The first gear of a small reduction sits on a motor shaft that runs at 18,000 rpm and gives up to 2.5 mN m at stall. It drives an acetal gear of 20 teeth, module 0.4, 25° pressure angle and −0.2 profile shift, at a centre distance of 5.8 mm. Measured from the end of the motor's bearing boss, that gear's teeth lie from 0.4 to 1.5 mm out, and the shaft ends at 2.0 mm. The shaft is 1.5 mm in diameter, with a knurl raised to 1.56 mm. The motor goes in with this gear already on it, through a 5.06 mm hole. The gearbox is closed and greased. Quantity: 20,000 a year.

A centre distance of 5.8 mm at module 0.4 means 29 teeth in all, so this gear has nine. At 25° a nine-tooth gear escapes undercutting with a profile shift of 1 − 9·sin²25°/2 = 0.20, which is what it gets, and it matches the other gear's −0.2. The tips reach 4.48 mm in diameter and pass through the 5.06 mm hole.

Nylon is chosen to run against the acetal gear. The tooth load is small, 2.5 N mm/1.8 mm = 1.4 N.

The bore is 1.48 mm, a press fit on the shaft and its knurl, with 0.62 mm of wall left under the teeth. It is blind, 1.8 mm deep, so the shaft's end sets the position without a gauge. The total length of 2.6 mm leaves a closed end 0.8 mm thick, and the gate sits in its middle, where nothing rubs.

CAD program (OpenSCAD, mm):

```openscad
// Motor pinion. It is pressed on until the motor's shaft meets the floor of its bore.
//
// z runs outward from the open end, which then stands 0.2 mm out from the end of the motor's bearing boss.

$fn = 96;

MOTOR_SHAFT = 1.5;
PRESSURE_ANGLE = 25;
BACKLASH = 0.04;
PINION_TIP = 0.9;
TEETH = 9;
MODULE = 0.4;
SHIFT = 0.2;
PINION_WIDTH = 2.6;
PINION_SEAT = 1.8;

bore = MOTOR_SHAFT - 0.02;
arc_steps = 24;
eps = 0.01;

function polar(radius, angle) = radius * [cos(angle), sin(angle)];

function involute(angle) = tan(angle) - angle * PI / 180;

// Points of the arc from a through b to c, without c itself.
function arc(a, b, c) =
    let (
        u = b - a,
        v = c - a,
        centre = a + [v.y * (u * u) - u.y * (v * v), u.x * (v * v) - v.x * (u * u)] / (2 * cross(u, v)),
        p = a - centre,
        q = c - centre,
        from = atan2(p.y, p.x),
        to = atan2(q.y, q.x),
        turn = sign(cross(u, v)),
        sweep = turn * ((turn * (to - from) + 720) % 360)
    )
    [for (i = [0 : arc_steps - 1]) centre + polar(norm(p), from + sweep * i / arc_steps)];

// The chamfer at the mouth of a bore that starts at z = 0 and runs up.
module lead_in(d, depth) {
    translate([0, 0, -eps])
        cylinder(h = depth + 0.05 + eps, r1 = d / 2 + depth + eps, r2 = d / 2 - 0.05);
}

// Involute teeth with rounded roots and shortened tips, the first along +x.
module teeth(count, size, shift) {
    pitch = size * count / 2;
    base = pitch * cos(PRESSURE_ANGLE);
    root = pitch + size * (shift - 1.3);
    tip = pitch + size * (shift + PINION_TIP);
    start = max(base, root + 0.3 * size);
    middle = (start + tip) / 2;

    // Half the angle that a tooth spans at radius r.
    function half(r) = 180 / PI * (
        (PI / 2 + 2 * shift * tan(PRESSURE_ANGLE) - BACKLASH / size) / count
        + involute(PRESSURE_ANGLE) - involute(acos(min(base / r, 1))));

    polygon([
        for (k = [0 : count - 1])
            let (at = 360 * k / count)
            each concat(
                arc(polar(start, at - half(start)), polar(middle, at - half(middle)), polar(tip, at - half(tip))),
                [polar(tip, at - half(tip))],
                arc(polar(tip, at + half(tip)), polar(middle, at + half(middle)), polar(start, at + half(start))),
                arc(polar(start, at + half(start)), polar(root, at + 180 / count), polar(start, at + 360 / count - half(start)))
            )
    ]);
}

difference() {
    linear_extrude(height = PINION_WIDTH)
        teeth(TEETH, MODULE, SHIFT);
    translate([0, 0, -eps])
        cylinder(h = PINION_SEAT + eps, d = bore);
    lead_in(bore, depth = 0.2);
}
```
